- What it does: covers the driven side of a robot's hand, and half of the neck that leads to the tool.
- Datum: hand axis (x) where it crosses the hand's middle plane; z toward the tool.
- Metal frame to be covered: a round plate of 37.5 mm radius, outer face at x = 48.5, and a neck 37 mm wide. The neck steps back to x = 43 above z = 55 and to x = 31.5 above z = 61.5.
- Fixing: two M3 threads in the face at x = 31.5, at y = ±9, z = 67, 5.5 mm deep.
- The wrist lies between the hand's two sides, out to x = 38, and the hand swings ±90° round it. From the hand axis the wrist reaches 40 mm toward the tool, and 44.6 mm under the neck at full swing.
- The rear cover meets this one at x = 0.
- An 80 mm tool adapter starts at z = 78.5.
- Light knocks; painted; 40 a year.

This is a thin cap with a hooked neck, needed 40 times a year. Printing it in PA12 powder saves a mould. That would be a plain one without side pulls, as everything draws along x, but 40 covers a year don't pay for it. The wall is 1.8 mm, because every gram here loads the wrist. On the neck's slope it thins to 1.35 mm at the tool end, which can still be printed.

The cap has a 40 mm radius and reaches to x = 51, so it clears the frame's plate by 0.7 mm all over. Its inner rim stops at x = 39.5, 1.5 mm from the wrist that turns past it. The neck is 42 mm wide, again 0.7 mm off the frame, and slopes inward from about z = 58 as the frame steps back.

Both screws sit in that slope. Their bosses run down to the frame, and the heads are sunk in 6.6 mm counterbores. The neck ends at z = 77.8, just under the adapter, and 0.2 mm short of the middle plane. The face has four 2.6 mm vent holes.

The model, in build123d:

```python
"""Hand cover front."""

import functools
import math
from build123d import *

HAND = 78
CLEAR = {2.5: 2.9, 3: 3.4, 4: 4.5, 5: 5.5, 6: 6.6}
X = Vector(1, 0, 0)
Y = Vector(0, 1, 0)
THIN_WALL = 1.8
SEAM = 0.4
BOSS, SHELL_SINK = 9.5, 6.6  # screw boss and counterbore of the shells
WRIST_R = 40
WRIST_DEPTH = 38
HAND_HALF, NECK_HALF, NECK_START, NECK_TAPER, NECK_END = 51, 21, 47, 56, 35
HAND_SCREW = (9, 67, 37)
HAND_VENTS = ((21, -20), (30, 12))
BUTTON_AT = 27
BUTTON_THREAD = 18
NECK_IDLE = 31.5


def corners(u, v):
    return [(u, v), (-u, v), (-u, -v), (u, -v)]


def mirrored(half):
    """The whole of an outline that is symmetric in its first coordinate."""
    return [*half, *[(-p[0], *p[1:]) for p in reversed(half)]]


def outline(points, radius=0):
    """A face through (u, v) or (u, v, corner radius)."""
    face = Face(Wire.make_polygon([(p[0], p[1], 0) for p in points]))
    face = face if face.normal_at().Z > 0 else Face(Wire.make_polygon([(p[0], p[1], 0) for p in reversed(points)]))
    for p in points:
        if r := (p[2] if len(p) > 2 else radius):
            face = face.fillet_2d(r, [face.vertices().sort_by_distance((p[0], p[1], 0))[0]])
    return face


def oblong(u0, u1, v0, v1, radius=0):
    return outline([(u0, v0), (u1, v0), (u1, v1), (u0, v1)], radius)


def disc(r, u=0, v=0):
    return Face(Wire.make_circle(r, Plane((u, v, 0))))


def plane_y(y):
    """Sketch plane with (x, z) at y; it extrudes toward -y."""
    return Plane.XZ.offset(-y)


def along_x(face, x0, x1):
    """A face drawn in (y, z), extruded from x0 to x1."""
    return Solid.extrude(Plane.YZ.offset(x0) * face, (x1 - x0, 0, 0))


def along_y(face, y0, y1):
    """A face drawn in (x, z), extruded from y0 to y1."""
    return Solid.extrude(plane_y(y0) * face, (0, y1 - y0, 0))


def round_corners(sketch, radius, where):
    fillet([v for v in sketch.vertices() if where(v.X, v.Y)], radius)


@functools.cache
def hand_skin(wall=0):
    r, neck, half = WRIST_R - wall, NECK_HALF - wall, HAND_HALF - wall
    with BuildSketch() as side:
        Circle(r)
        add(oblong(-neck, neck, 0, HAND + 2 * wall))
        round_corners(side, 14 + wall, lambda y, z: 20 < z < r)
    front = outline(mirrored([(half, -2 * r), (half, NECK_TAPER + 2 - wall / 3, 10), (NECK_END - 2.5 * wall, HAND + 2 * wall)]))
    hand = along_x(side.face(), -2 * half, 2 * half) & along_y(front, -2 * r, 2 * r)
    return hand if wall else hand.fillet(1.5, [e for e in hand.edges() if abs(e.center().X) > NECK_END + 1])


def hollow(skin, wall, screws, openings=(), axis=Y):
    """The skin less its room, with a boss down to the frame at each screw: (seat of the head, height of the frame there)."""
    bosses, holes = [], []
    for seat, frame in screws:
        way = axis * math.copysign(1, seat.dot(axis) - frame)
        foot = Plane(seat + axis * (frame - seat.dot(axis)), z_dir=way)
        bosses.append(Solid.make_cylinder(BOSS / 2, 80, foot))
        holes += [Solid.make_cylinder(CLEAR[3] / 2, 80, foot), Solid.make_cylinder(SHELL_SINK / 2, 40, Plane(seat, z_dir=way))]
    return (skin(0) - skin(wall).cut(*bosses)).cut(*holes, *openings)


def hand_screws():
    y, z, seat = HAND_SCREW
    return [(Vector(u * seat, v * y, z), u * NECK_IDLE, 10) for u, v in corners(1, 1)]


@functools.cache
def hand_shell():
    slot = along_x(oblong(-60, 60, -60, NECK_START), -WRIST_DEPTH - 1.5, WRIST_DEPTH + 1.5)
    return hollow(hand_skin, THIN_WALL, [s[:2] for s in hand_screws()], [slot], X)


side = 1

with BuildPart() as cover:
    add(hand_shell() & along_x(oblong(-60, 60, -60, HAND - 0.2), side * SEAM / 2, side * 60))
    with BuildSketch(Plane.YZ.offset(side * HAND_HALF)):
        with Locations(*mirrored(list(HAND_VENTS))):
            Circle(1.3)
        if side < 0:
            add(disc(BUTTON_THREAD / 2 + 0.15, 0, BUTTON_AT))
    extrude(amount=-side * (THIN_WALL + 0.1), mode=Mode.SUBTRACT)

result = cover.part
```
